- Measuring body of a 25 µL hand syringe; 20,000 a year.
- Datum: the zero mark. The dose is read behind it, in half microlitres at least 0.8 mm apart, within 2% at full scale.
- Plunger: 0.7 mm wire with a soft cap, body 0.8 mm, lip 0.86 mm. The lip needs 0.02 mm of squeeze on diameter. It enters from the rear and comes out for cleaning.
- Needle: 0.5 mm, 57 mm long, rear end at zero, 50 mm exposed. A soft bush, 1 ±0.015 mm outside, holds that end flush and needs a stop at zero. It wants 0.01 to 0.065 mm of squeeze. Cement fills the rest.
- Rear: cemented into a 5.9 mm socket, 0.1 mm of cement all round. The socket's floor is 0.8 mm thick; the button's boss stops 81.1 mm behind zero, and 10 mm must stay free between them.
- 6 bar inside, 70 °C, acetone and hexane.

The lip and its squeeze fix the bore at 0.84 mm, or 0.554 mm². Twenty-five microlitres then take 45 mm, with 51 marks 0.9 mm apart. A bore held to ±0.003 mm uses up 0.7% of the 2% allowed, so I shrink borosilicate capillary onto a ground mandrel; the glass also shrugs off the solvents.

The needle's length puts the nose 7 mm ahead of zero. The button leaves room for 70 mm behind it, so the barrel is 77 mm long. The socket sets the outside at 5.7 mm.

From the nose I drill a seat of 0.95 mm, +0.025/0, and the drill's cone leaves the shoulder that stops the bush at zero. A flame-smoothed funnel, 1.4 mm wide and about 1.3 mm long with its blend, leads the lip in at the rear.

The marks are hollows 0.08 mm deep for fired enamel. Their roots are round and polished, so that no scratch is left to start a crack. Every fifth and tenth mark is longer, for counting.

The part in CadQuery (millimetres):

```python
"""Barrel. z = 0 is its rear end and z points to the nose; the zero mark, the brief's datum, is at z = 70."""

from math import radians, tan
import cadquery as cq

BARREL_D, BARREL_L, BARREL_EDGE = 5.7, 77, 0.2
BORE_D = 0.84  # sized on a mandrel to +-0.003, which is 0.7% of volume; sweeps 24.9 uL over the scale
ENTRY_D, ENTRY_L, ENTRY_BLEND = 1.4, 1, 2  # flame-smooth funnel that leads the seal in
NOSE_TO_ZERO, SCALE_L, DIVISIONS = 7, 45, 50  # 0.5 uL a division
ZERO_Z = BARREL_L - NOSE_TO_ZERO
SEAT_D, SEAT_MOUTH = 0.95, 1.3  # takes the needle's bush
SHOULDER_L = (SEAT_D - BORE_D) / 2 / tan(radians(118 / 2))  # the drill's cone, which stops the bush at the zero mark
TICK_DEPTH, TICK_ROOT = 0.08, 0.15
TICK_START, TICK_ARC = 84, 20  # degrees round the barrel
TICK_STEPS = (1, 5, 10)  # every fifth and tenth tick is carried one arc further


def tick_heights(nth):
    """Every nth tick, from the zero mark back."""
    return [ZERO_Z - i * SCALE_L / DIVISIONS for i in range(0, DIVISIONS + 1, nth)]


bore = (
    cq.Workplane("XZ")
    .polyline([
        (0, 0),
        (ENTRY_D / 2, 0),
        (BORE_D / 2, ENTRY_L),
        (BORE_D / 2, ZERO_Z - SHOULDER_L),
        (SEAT_D / 2, ZERO_Z),
        (0, ZERO_Z),
    ])
    .close()
    .revolve(360, (0, 0, 0), (0, 1, 0))
    .edges(cq.selectors.NearestToPointSelector((0, 0, ENTRY_L)))
    .fillet(ENTRY_BLEND)
)

barrel = (
    cq.Workplane("XY")
    .circle(BARREL_D / 2)
    .extrude(BARREL_L)
    .edges("%CIRCLE")
    .chamfer(BARREL_EDGE)
    .cut(bore)
    .faces(">Z")
    .workplane(origin=(0, 0, BARREL_L))
    .cskHole(SEAT_D, SEAT_MOUTH, 90, depth=NOSE_TO_ZERO)
)

for i, nth in enumerate(TICK_STEPS):
    ticks = (
        cq.Workplane("XZ")
        .pushPoints([(BARREL_D / 2 - TICK_DEPTH + TICK_ROOT, z) for z in tick_heights(nth)])
        .circle(TICK_ROOT)
        .revolve(TICK_ARC, (0, 0, 0), (0, 1, 0), combine=False)
        .rotate((0, 0, 0), (0, 0, 1), TICK_START + i * TICK_ARC)
    )
    barrel = barrel.cut(ticks)

result = barrel
```
